Please design the carrier for the forearm-roll motor, inside the robot's elbow. It must hold the motor square and let it shift along the belt by 3 mm in all, to tension it.

Take the motor's axis as zero, with x along the belt, away from the reducer. The motor is 60 mm square, with a centring spigot 50 across and 3 high, and four holes for M5 on a 70 mm circle, at 45°. Its flange is 6 thick and its screws are M5 x 12. The casting offers two flat ledges, from 31 to 44 mm either side of the axis, with M4 threads at x = ±12, y = ±36. Their screws go in from the motor's side and have washers 9 mm across. The plate comes in from that side too, straight along the motor's axis, past two screw bosses of the casting, 14 mm across, at x = 36, y = ±41.

The belt pulls with up to 50 N, 16 mm in front of the motor's face. The motor's heat has to reach the ledges. 2,000 a year.

A flat plate does it all: 60 x 84 mm, with two corners cut off, to pass the bosses with 5 mm to spare. It lies on each ledge over a strip 11 mm wide, which carries the motor's heat across.

It is 6 mm thick, so the M5 x 12 screws, after 6 mm of motor flange, use the plate's full depth as thread. Mild steel holds those threads well and is cheap to cut. The belt's moment, 50 × 0.016 = 0.8 N m, is small for it.

The 50 mm bore centres the motor. It has a lead-in and is milled after cutting, because a laser edge is too rough to locate a spigot.

Four slots, 4.7 wide, give the 3 mm of travel along x. At y = ±36 their washers clear the motor's side by 1.5 mm and stay 1.5 mm inside the plate's edge.

The part in build123d (millimetres):

```python
"""J4 motor plate."""

import math
from types import SimpleNamespace as Sizes
from build123d import *

LEAD = 0.5
CLEAR = {3: 3.4, 4: 4.5, 5: 5.5, 6: 6.6, 8: 9, 10: 11}


def ring(circle, count, start=0):
    """Spots evenly spaced on a bolt circle."""
    return [(circle / 2 * math.cos(a := math.radians(start + 360 * k / count)), circle / 2 * math.sin(a)) for k in range(count)]


def grid(xs, ys):
    return [(x, y) for x in xs for y in ys]


def varied(sizes, **changes):
    return Sizes(**vars(sizes) | changes)


FRAME_60 = dict(square=60, corner=80, circle=70, holes=4, m=5, spigot=50, spigot_h=3, shaft=14, key=5, rotor=30, encoder=22, encoder_d=56)
SERVO_400 = Sizes(**FRAME_60, stator=70, brake=34, shaft_length=22, grams=(880, 280, 420, 90), name="AC servo motor 400 W 200 V, 1.27 N m, 6000 rpm, with 24 V brake 1.3 N m and 17-bit absolute encoder")
PLATE_60 = Sizes(motor=SERVO_400, t=6, m=4, half=(30, 47), slots=grid((-22, 6), (-40, 40)), slide=4, sunk=0, screw=16, skew=0)
NARROW_PLATE_60 = varied(PLATE_60, half=(30, 42), slots=grid((-12, 12), (-36, 36)), slide=3)


def bore(d, start, end, spots=((0, 0),), on=Location(), lead=0, mode=Mode.SUBTRACT):
    """Round holes along the z of `on`, with a lead-in chamfer at the start."""
    way = math.copysign(1, end - start)
    tools = [Solid.make_cylinder(d / 2, abs(end - start), Plane((x, y, start), z_dir=(0, 0, way))) for x, y in spots]
    if lead:
        tools += [Solid.make_cone(d / 2 + 2 * lead, d / 2, 2 * lead, Plane((x, y, start - way * lead), z_dir=(0, 0, way))) for x, y in spots]
    add([tool.moved(on) for tool in tools], mode=mode)


def prism(face, start, end, on=Location()):
    return Solid.extrude(face.face().moved(Pos(0, 0, start)), (0, 0, end - start)).moved(on)


def outline(corners):
    """A face through (x, y) or (x, y, corner radius)."""
    with BuildSketch() as sketch:
        Polygon(*[c[:2] for c in corners], align=None)
        for x, y, r in (c for c in corners if len(c) > 2):
            fillet(sketch.vertices().sort_by_distance((x, y, 0))[0], r)
    face = sketch.face()
    return face if face.normal_at().Z > 0 else -face


def mirrored(half):
    return outline([*[(x, -y, r) for x, y, r in half[::-1]], *half])


def motor_holes(motor):
    return ring(motor.circle, motor.holes, 45)


def motor_plate(plate, shape):
    """Centres the motor; its slots let it slide to tighten the belt."""
    with BuildPart() as piece:
        add(prism(shape, 0, plate.t))
        bore(plate.motor.spigot, 0, plate.t, lead=LEAD)
        bore(plate.motor.m, 0, plate.t, motor_holes(plate.motor))
        with BuildSketch():
            with Locations(*plate.slots):
                SlotCenterToCenter(plate.slide, CLEAR[plate.m] + 0.2, rotation=-plate.skew)
        extrude(amount=plate.t, mode=Mode.SUBTRACT)
    return piece.part


x, y = NARROW_PLATE_60.half

result = motor_plate(NARROW_PLATE_60, mirrored([(x, 29, 4), (20, y, 4), (-x, y, 4)]))
```
